We need a strainer for the intake of an immersion coolant pump, 8,000 a year. It must stop rigid particles over 4 mm, pass 4 m³/h, and come out with a screwdriver for cleaning.

It lies against the flat underside of the inlet cap, which is the datum. The cap's round mouth is 60.4 mm inside with a 0.8 mm wall. Two windows face each other in that wall, each 8.6 mm wide and 8.3 to 13.3 mm above the datum; use them to hold the strainer. At 90° to the windows, two clamping hooks lie under the cap. They are 4 mm thick and their inner edges are 33.1 mm from the axis. They must not be disturbed.

The load is only suction and handling. The liquid is water-based coolant carrying chips.

Holding and releasing by hand calls for a spring, so I make strainer and catches in one piece from 0.5 mm spring steel 301, in a progressive die.

The disc is 65.4 mm across: it covers the mouth and stays 0.4 mm clear of the hooks. It has 121 holes of 3 mm, with webs of at least 1.5 mm. Their open area is 121 × 7.07 = 855 mm², so 4 m³/h passes at 1.3 m/s.

Two 8 mm wide catches are bent up from the disc. They lean outward, then turn back in at the tip, so they slide into the mouth and can be pulled out again. The program draws them sprung in, with their crests 30.5 mm from the axis, just past the wall's inner face at 30.2. Free, they must stand 1.5° further out, so the die makes the first bend 76.5°, not 78°; then the slope below the crest presses on the window's lower edge. The catches are flat and the wall is round, so their corners meet that edge first and hold the slope about 0.3 mm further in than drawn. The overlap left is small, about 0.2 mm at the corners and none in the middle, so the holding force needs a test.

At each catch the disc has a 10 mm notch, where a screwdriver gets under it.

CAD program (CadQuery, mm):

```python
"""Strainer. Lies under the inlet cap's mouth, between the hooks, and snaps into its windows.
z = 0 is the disc's underside, 0.5 below the cap's flat underside; z runs up into the mouth"""

from math import cos, radians, sin
import cadquery as cq

STRAINER_R, STRAINER_T, MESH_D, MESH_PITCH, MESH_RINGS = 32.7, 0.5, 3, 4.5, 6
CATCH_X = 26.3
CATCH_W = 8
CATCH_RELIEF = 1
CATCH_R = 2
CATCH_LEGS = ((78, 8), (42, 2))

MESH = [(0, 0)] + [(k * MESH_PITCH * cos(a), k * MESH_PITCH * sin(a))
                   for k in range(1, MESH_RINGS + 1) for a in [radians(60 * i / k) for i in range(6 * k)]]
MESH = [(x, y) for x, y in MESH if abs(x) < CATCH_X - MESH_D or abs(y) > CATCH_W]  # none at the catches

notch_x = CATCH_X - CATCH_RELIEF
disc = (
    cq.Workplane("XY")
    .circle(STRAINER_R)
    .pushPoints(MESH)
    .circle(MESH_D / 2)
    .extrude(STRAINER_T)
)
notches = (  # a screwdriver pries it out at these notches
    cq.Workplane("XY")
    .pushPoints([(notch_x + STRAINER_R / 2, 0), (-notch_x - STRAINER_R / 2, 0)])
    .rect(STRAINER_R, CATCH_W + 2 * CATCH_RELIEF)
    .extrude(STRAINER_T)
)

# both sides of the catch's sheet, at the ends of its bends and legs
near = [(notch_x, 0), (CATCH_X, 0)]
far = [(notch_x, STRAINER_T), (CATCH_X, STRAINER_T)]
x, z, way = CATCH_X, 0, 0
for angle, leg in CATCH_LEGS:
    turned = way + radians(angle)
    x += (CATCH_R + STRAINER_T) * (sin(turned) - sin(way))
    z += (CATCH_R + STRAINER_T) * (cos(way) - cos(turned))
    way = turned
    for length in (0, leg):
        x, z = x + length * cos(way), z + length * sin(way)
        near.append((x, z))
        far.append((x - STRAINER_T * sin(way), z + STRAINER_T * cos(way)))

catch = (
    cq.Workplane("XZ")
    .moveTo(*near[0])
    .lineTo(*near[1])
    .tangentArcPoint(near[2], relative=False)
    .lineTo(*near[3])
    .tangentArcPoint(near[4], relative=False)
    .lineTo(*near[5])
    .lineTo(*far[5])
    .lineTo(*far[4])
    .tangentArcPoint(far[3], relative=False)
    .lineTo(*far[2])
    .tangentArcPoint(far[1], relative=False)
    .lineTo(*far[0])
    .close()
    .extrude(CATCH_W / 2, both=True)
)

result = disc.cut(notches).union(catch).union(catch.mirror("YZ"))
```
